- Turns a lead screw's motion into the lift of a disc that works a gripper's fingers.
- Datum: the rod's lower end, on the screw's axis.
- Screw: 3.5 mm diameter. With the rod fully down, it reaches 22.7 mm into it.
- Nut: bronze, 5.95 mm diameter, 5 mm long, flush with the lower end.
- Guide: the rod moves 17 mm in a column with bores of 12.5 mm below and 6.5 mm above. The step between them must stop it at the top, meeting it 7 mm above the datum. It may be 34.5 mm long at most.
- Disc: joined by a 2.5 mm cross pin at 31 mm, which also keeps the rod from turning.
- Home signal: a magnet, 2 mm by 1.5 mm, faces sideways at 4.5 mm, square to the screw and in line with the pin.
- Force: up to 22 N along the axis. Dry, 50 a year.

The rod has to swallow the screw, hold the nut and fit a stepped bore, all about one axis. It is turned from 6061 bar.

The foot is 12 mm across and 7 mm long, the stem 6 mm. Both have 0.25 mm of room all round, so the rod follows the screw and doesn't fight the column. The foot's upper shoulder is the stop.

The nut is bonded into a 6 mm seat, 5 mm deep, with a chamfered mouth. Above it a 3.8 mm bore runs to 24 mm, which clears the end of the screw by 1.3 mm and leaves a 1.1 mm wall. 

The cross hole is 2.6 mm and lies in solid metal above the bore. It leaves the smallest section, 13 mm², which carries 22 / 13 = 1.7 MPa. The magnet sits in a blind 2.1 mm hole in the foot, which leaves about 0.9 mm before the nut's seat at the tip of the drill point. The whole rod is 34 mm long.

The part in build123d (millimetres):

```python
"""Plunger rod."""

import math
from build123d import *

CROSS_HOLE = 2.6
CROSS_Z = 69.5
HALL_Z = 43
NUT_L = 5
ROD_Z = 38.5
ROD_L = 34
ROD_D = 6
FOOT_D, FOOT_L, NUT_SEAT, ROD_BORE, ROD_BORE_L = 12, 7, 6, 3.8, 24
MAGNET_L = 1.5
MAGNET_SEAT = 2.1
EDGE = 0.3  # lead-in on turned pieces
CUT = Mode.SUBTRACT


def drill_point(d):
    return d / 2 / math.tan(math.radians(59))


def turned(profile):
    """The solid of revolution of a profile of (radius, z)."""
    with BuildPart() as part:
        with BuildSketch(Plane.XZ):
            Polygon(*profile, align=None)
        revolve(axis=Axis.Z)
    return part.part


def blind_hole(d, depth):
    """The room that a drill leaves, from z = 0 upward."""
    return turned([(0, 0), (d / 2, 0), (d / 2, depth), (0, depth + drill_point(d))])


seat, foot, stem, bore = NUT_SEAT / 2, FOOT_D / 2, ROD_D / 2, ROD_BORE / 2
with BuildPart() as part:
    add(turned([(0, ROD_BORE_L + drill_point(ROD_BORE)), (bore, ROD_BORE_L), (bore, NUT_L), (seat, NUT_L), (seat, EDGE), (seat + EDGE, 0), (foot, 0),
                (foot, FOOT_L - EDGE), (foot - EDGE, FOOT_L), (stem, FOOT_L), (stem, ROD_L - EDGE), (stem - EDGE, ROD_L), (0, ROD_L)]))
    with Locations(Pos(0, 0, CROSS_Z - ROD_Z) * Rot(90, 0, 0)):
        Cylinder(CROSS_HOLE / 2, FOOT_D, mode=CUT)
    add(Pos(0, foot, HALL_Z - ROD_Z) * Rot(90, 0, 0) * blind_hole(MAGNET_SEAT, MAGNET_L), mode=CUT)

result = part.part
```
